Under the frame plate of a battery toy sits a slide switch that is only dropped into its place. This part traps it there and shields its soldered tags. The origin is the switch's centre line at the plate's top face; y points to the plate's centre, z up, in mm.
- Switch: 4.6 wide, 9 long, underside at z −7. Three tags, 1 wide, at y −2.5, 0 and 2.5, reach z −10.
- A child may press the knob down with 30 N.
- Leads, Ø1.3: one reaches the middle tag from +x, one leaves the inner tag toward −x at about y 2.
- A collar on the plate, 7.6 wide, from y −5.8 to 9.7, ends at z −5.
- Screw bosses, Ø5, at (±6.8, 11.8) end at z −7; screws 2.2 × 6.5.
- Keep clear of a Ø6.8 post at (−1.7, 17) and a wall at x 11.7.
- 50,000 pieces yearly.

The 30 N on the knob has to go from the switch's underside to the two screws. Four ledges rise from the cover's floor to z −7 and bear under the switch's ends. They start 1.3 mm from the centre line, so the 1 mm tags pass between them.

The hood continues the collar's outline with side walls of 1.2 mm and end walls of 1.0 mm (outer) and 1.1 mm (inner), and its floor lies 2.2 mm below the tags. Each lead has a notch 2.6 mm wide in its own side; a third notch opens the outer end. All three start at the rim, so the mould's core shuts them off without side cores.

Two ears reach out to the bosses and seat on them at z −7. Webs of the same depth tie the ears to the hood, because the push on the knob acts 11 to 13 mm away from the screws. ABS is stiff enough for this and takes the screw heads well.

The part in build123d (millimetres):

```python
"""Switch cover."""

import functools
import math
from build123d import *

DRAFT = 1
FINE_DRAFT = 0.6  # the ledges under the switch
SHUT_DRAFT = 4  # notches, where steel shuts on steel
LEAD_IN = 0.3
SCREW_HOLE_D = 2.6
SCREW_FLOOR = 1.3
PLATE_T = 2
BOSS_D, BOSS_Z = 5, -7
SWITCH_H = 5
LEDGE_X, LEDGE_YS, LEDGE_T = 1.3, (-3.6, 3.5), 1.1
HOOD_W, HOOD_FRONT, HOOD_BACK, HOOD_WALL = 7.6, -5.8, 9.7, 1.2
COLLAR_Z, HOOD_Z = -5, -13.4
HOOD_SCREWS = ((6.8, 11.8), (-6.8, 11.8))
WIRE_NOTCH_W, WIRE_NOTCH_H, OUTLET_Y = 2.6, 4.8, 2.1
COLUMN_D, BOSS_PLAY = 7.4, 0.25


def lean(height, angle):
    """How far a drafted wall moves in over its height."""
    return height * math.tan(math.radians(angle))


def level(z):
    return Plane.XY.offset(z)


def slab(plane, x0, x1, y0, y1, r=0):
    with BuildSketch(plane) as sketch:
        with Locations(((x0 + x1) / 2, (y0 + y1) / 2)):
            RectangleRounded(x1 - x0, y1 - y0, r) if r else Rectangle(x1 - x0, y1 - y0)
    return sketch.sketch


def outline(plane, points):
    with BuildSketch(plane) as sketch:
        with BuildLine():
            Polyline(*points, close=True)
        make_face()
    return sketch.sketch


def half_section(points):
    """Radius and height of a piece that is round about z."""
    return outline(Plane.XZ, points)


def boss_socket(rim):
    """The room in a cover's column for a boss of the plate, and the screw's hole under it."""
    r = (BOSS_D + BOSS_PLAY) / 2
    seat, mouth = r - lean(-PLATE_T - BOSS_Z, DRAFT), r - lean(-PLATE_T - rim, DRAFT)
    hole, head = SCREW_HOLE_D / 2, BOSS_Z - SCREW_FLOOR
    with BuildPart() as socket:
        revolve(half_section([(0, rim), (mouth + LEAD_IN, rim), (mouth, rim - LEAD_IN), (seat, BOSS_Z), (hole, BOSS_Z), (hole, head), (0, head)]), Axis.Z)
    return socket.part


def hood_notches(reach=0.5):
    """A slot in the switch cover's outer end, and a notch for a lead in each side."""
    half, inside = WIRE_NOTCH_W / 2, HOOD_WALL + 0.8
    near, far = HOOD_W / 2 - inside, HOOD_W / 2 + reach
    spans = [(-half, half, HOOD_FRONT - reach, HOOD_FRONT + inside), (near, far, -half, half), (-far, -near, OUTLET_Y - half, OUTLET_Y + half)]
    with BuildPart() as notches:
        for span in spans:
            extrude(slab(level(COLLAR_Z), *span), WIRE_NOTCH_H, dir=(0, 0, -1), taper=SHUT_DRAFT)
    return notches.part


@functools.cache
def make_switch_cover():
    half, floor, seat = HOOD_W / 2 - 0.1, HOOD_Z + HOOD_WALL, -PLATE_T - SWITCH_H
    with BuildPart() as hood:
        extrude(slab(level(COLLAR_Z), -half, half, HOOD_FRONT + 0.1, HOOD_BACK - 0.1, 0.8), COLLAR_Z - HOOD_Z, dir=(0, 0, -1), taper=DRAFT)
        fillet(hood.faces().sort_by(Axis.Z)[0].edges(), 0.5)
        # Screw ears
        x, y = HOOD_SCREWS[0]
        with BuildSketch(level(COLLAR_Z)):
            with Locations((x, y)):
                Circle(COLUMN_D / 2)
            Polygon((half - 1, y - 8), (x + 1, y - 3), (x - 2, y + 2.5), (half - 1.8, y), (half - 1.8, HOOD_BACK - 0.5), align=None)
            mirror(about=Plane.YZ)
        extrude(amount=BOSS_Z - SCREW_FLOOR - COLLAR_Z, taper=DRAFT)
        with Locations(*HOOD_SCREWS):
            add(boss_socket(COLLAR_Z), mode=Mode.SUBTRACT)
        inner = half - HOOD_WALL
        extrude(slab(level(COLLAR_Z), -inner, inner, HOOD_FRONT + HOOD_WALL - 0.1, HOOD_BACK - HOOD_WALL, 0.4), COLLAR_Z - floor, dir=(0, 0, -1), taper=DRAFT, mode=Mode.SUBTRACT)
        fillet(hood.edges().filter_by_position(Axis.Z, floor - 0.01, floor + 0.01), 0.25)
        # Ledges that hold the switch against the plate
        reach = inner + HOOD_WALL / 3
        for x0, x1 in ((-reach, -LEDGE_X), (LEDGE_X, reach)):
            for y0 in LEDGE_YS:
                extrude(slab(level(floor), x0, x1, y0, y0 + LEDGE_T), seat - floor, taper=FINE_DRAFT)
        add(hood_notches(), mode=Mode.SUBTRACT)
    return hood.part


result = make_switch_cover()
```
